Small greased O-rings, 3.8 mm bore and 1.9 mm cord, are picked up on a spindle and put over upright pins. Design the spindle. The datum is the inner end of the thread on the air cylinder's rod, where the spindle's rear face comes to stand. The rod is 4 mm thick, so it has no shoulder there.
- The rod ends in an M4 thread, 7 mm long, and moves the spindle by 15 mm.
- Round it is a nose with an 8 mm bore up to 48 mm, then a 4.2 mm guide hole from 48 to 55.5 mm. From there to 57 mm, where the nose ends, a notch 5.5 mm wide runs across it and leaves a pad on either side.
- Extended, the tip stands 13 mm out of the nose. Drawn in, it is wholly inside, so that the nose strips the ring off.
- The pins are 2.02 mm thick and enter up to 47 mm.
- The ring must hold by its own stretch, without being cut.
- Forces: 8 N outward, 33 N inward.
- 2,000 a year.

The ring's bore and the pin leave a narrow tube. Outside it is 4.1 mm, which stretches the ring by 0.3 mm so that it holds, and slides in the guide with 0.05 mm a side. Inside it is 2.6 mm, with 0.29 mm a side round the pin. The wall is 0.75 mm.

The whole length is 70 mm. Only the front 23 mm are thin; behind, the spindle is 7 mm thick and takes the M4 thread. That shoulder stops 1 mm short of the guide. The rod has no face to tighten the spindle against, so it is screwed on to the end of the thread and held with threadlocker.

The bore is drilled from both ends, 2.6 mm for the front 30 mm and 3.3 mm behind. The rod fills the last 7 mm, so 63 mm stay free for a pin that needs 47.

Stainless 303 turns well and doesn't rust under handling. The tip has a 0.5 mm radius and the piece is tumbled, so no edge cuts the rubber.

CAD program (OpenSCAD, mm):

```openscad
// Mandrel.

$fn = 96;

LEAD_IN = 0.5;
PICK_TIP = 13;
PICK_MANDREL = 70;
RING = [3.8, 1.9];  // the O-ring that is fed: bore and cord
FIXTURE_PIN = [2, 55];  // diameter and length

body_r = 3.5;
shoulder = PICK_MANDREL - PICK_TIP - 10;
tip_round = 0.5;
eps = 0.2;

// Corners as (radius, z)
function mandrel_profile() =
    let (r = RING[0] / 2 + 0.15)  // stretches the ring by twice the tolerance of its bore
    [
        [0, 0],
        [body_r - LEAD_IN, 0],
        [body_r, LEAD_IN],
        [body_r, shoulder - LEAD_IN],
        [body_r - LEAD_IN, shoulder],
        [r, shoulder],
        for (i = [0 : 24])
            let (a = i * 90 / 24)
            [r - tip_round + tip_round * cos(a), PICK_MANDREL - tip_round + tip_round * sin(a)],
        [0, PICK_MANDREL]
    ];

// It is hollow, and carries the ring down over a pin of the fixture
module mandrel_holes() {
    // M4 thread
    translate([0, 0, -eps])
        cylinder(d = 4, h = 8.5 + eps);
    translate([0, 0, -eps])
        cylinder(d = 3.3, h = 41 + eps);
    translate([0, 0, 40])
        cylinder(d = FIXTURE_PIN[0] + 0.6, h = PICK_MANDREL - 40 + eps);
}

module mandrel() {
    difference() {
        rotate_extrude()
            polygon(mandrel_profile());
        mandrel_holes();
    }
}

mandrel();
```
